A handheld electrical meter is held for minutes at a time, often in gloves. This part gives the back half of its case a soft, non-slip surface.

Datum: case centre line x = 0, base y = 0, seam z = 0, back towards -z.

- Carrier: a PC-ABS shell, 31.5 mm half width at the seam, 16.5 mm deep, with 3 degrees of draft.
- The shell has a recess 0.6 mm deep round its base and flanks, up to y = 122.2. On the back it ends at x = ±26.8, and at y = 7 near the base.
- A battery door reaches x = ±26 and must stay free.
- A magnet's face at z = -19 must touch flat steel first: stay within z = -18.
- Keep 0.2 mm clear of the seam.
- It must not peel or creep under a sweaty hand.
- 50,000 a year.

The grip must stay put without an edge to peel, so it is TPE moulded as a second shot over the shell. It lies in the 0.6 mm recess, which shelters its edges.

The outside stands 0.75 mm above the shell, with grooves 0.35 mm deep across it. The rubber is therefore 1.35 mm thick on the lands and 1.0 mm under the grooves. At the back it reaches z = -17.25, which leaves the magnet 1.75 mm proud.

There are 18 grooves, 2.1 mm wide at 4.25 mm pitch, in groups of four with a last pair near the base. Above them a plain collar runs up to y = 121. It stops 1.2 mm short of the recess's end, so the mould's steel can shut off on a plain strip of shell.

The grip wraps flanks, rounded edges and base, where the hand closes, and leaves the middle of the back to the door.

The part in CadQuery (millimetres):

```python
"""Rear grip."""

import math
import cadquery as cq

HALF = 16.5
SEAM = 0.2
BODY_X, NECK_X = 31.5, 27  # half widths
BODY = [(BODY_X, 0, 24), (BODY_X, 123, 25), (NECK_X, 137, 25), (NECK_X, 190, 12)]
DRAFT, EDGE, LEAN = 3, 4, 1  # draft, edge radius, further lean of the base
RAMP_Y, RAMP_SLOPE, RAMP_R = 21, 16, 135  # the faces fall away toward the base: from y, angle, radius
GRIP_Y = 121
GRIP_SUNK = 0.6
GRIP_PROUD = 0.4
GRIP_EDGE_X, GRIP_EDGE_Y, GRIP_EDGE_R = 26.8, 7, 19
GROOVE_Y, GROOVE_PITCH, GROOVE_W, GROOVE_H, GROOVE_PLACES = 106.8, 4.25, 2.1, 0.35, 22
LENGTH = 234


def tan(degrees):
    return math.tan(math.radians(degrees))


def both_sides(corners):
    return corners + [(-x, y, r) for x, y, r in reversed(corners)]


def outline(corners, z, inset=0):
    """The rounded wire through the corners at height z, drawn in by inset."""
    arcs = []
    for a, b, c in zip(corners[-1:] + corners, corners, corners[1:] + corners[:1]):
        u = (cq.Vector(*b[:2]) - cq.Vector(*a[:2])).normalized()
        v = (cq.Vector(*c[:2]) - cq.Vector(*b[:2])).normalized()
        corner = cq.Vector(b[0], b[1], z) + cq.Vector(0, 0, inset).cross(u + v) * (1 / (1 + u.dot(v)))
        radius = b[2] - inset * math.copysign(1, u.cross(v).z)
        reach = radius * math.tan(u.getAngle(v) / 2)
        arcs.append((corner - u * reach, u, corner + v * reach))
    edges = []
    for (start, tangent, end), following in zip(arcs, arcs[1:] + arcs[:1]):
        edges.append(cq.Edge.makeTangentArc(start, tangent, end))
        edges.append(cq.Edge.makeLine(end, following[0]))
    return cq.Wire.assembleEdges(edges)


def case_body(inset=0):
    height = HALF - inset
    top = both_sides([(x, y or LEAN, r) for x, y, r in BODY])
    crown = cq.Solid.makeLoft(
        [
            outline(both_sides(BODY), -SEAM, inset),
            outline(top, -(height + 1), inset + (height + 1) * tan(DRAFT)),
        ],
        True,
    )

    slope = math.radians(RAMP_SLOPE)
    reach = RAMP_R * math.tan(slope / 2)
    side_view = (
        cq.Workplane("YZ", origin=(-50, 0, 0))
        .moveTo(-RAMP_Y, 2 * RAMP_Y * math.tan(slope) - height)
        .lineTo(RAMP_Y - reach * math.cos(slope), reach * math.sin(slope) - height)
        .tangentArcPoint((RAMP_Y + reach, -height), relative=False)
        .lineTo(LENGTH, -height)
        .lineTo(LENGTH, 1)
        .lineTo(-RAMP_Y, 1)
        .close()
        .extrude(100)
    )

    return (
        cq.Workplane(obj=crown)
        .intersect(side_view)
        .edges()
        .filter(lambda e: min(abs(v.Z) for v in e.Vertices()) > 5 and e.BoundingBox().xlen < BODY_X)
        .fillet(EDGE - inset)
    )


def grip_zone():
    opening = (
        cq.Workplane("XY")
        .box(2 * GRIP_EDGE_X, 130 - GRIP_EDGE_Y, 20, centered=(True, False, False))
        .edges("|Z and <Y")
        .fillet(GRIP_EDGE_R)
        .translate((0, GRIP_EDGE_Y, -20))
    )
    return (
        cq.Workplane("XY")
        .box(80, GRIP_Y + 5, 20, centered=(True, False, False))
        .translate((0, -5, -20))
        .cut(opening)
    )


def grip_form():
    """The outside of a grip: a plain collar, then grooves in groups of four."""
    grooves = (
        cq.Workplane("XY")
        .pushPoints([(0, GROOVE_Y - k * GROOVE_PITCH) for k in range(GROOVE_PLACES) if k % 5 != 4])
        .rect(80, GROOVE_W)
        .extrude(-20)
    )
    lands = case_body(-GRIP_PROUD - GROOVE_H).cut(grooves)
    return case_body(-GRIP_PROUD).union(lands).intersect(grip_zone())


result = grip_form().cut(case_body(GRIP_SUNK))
```
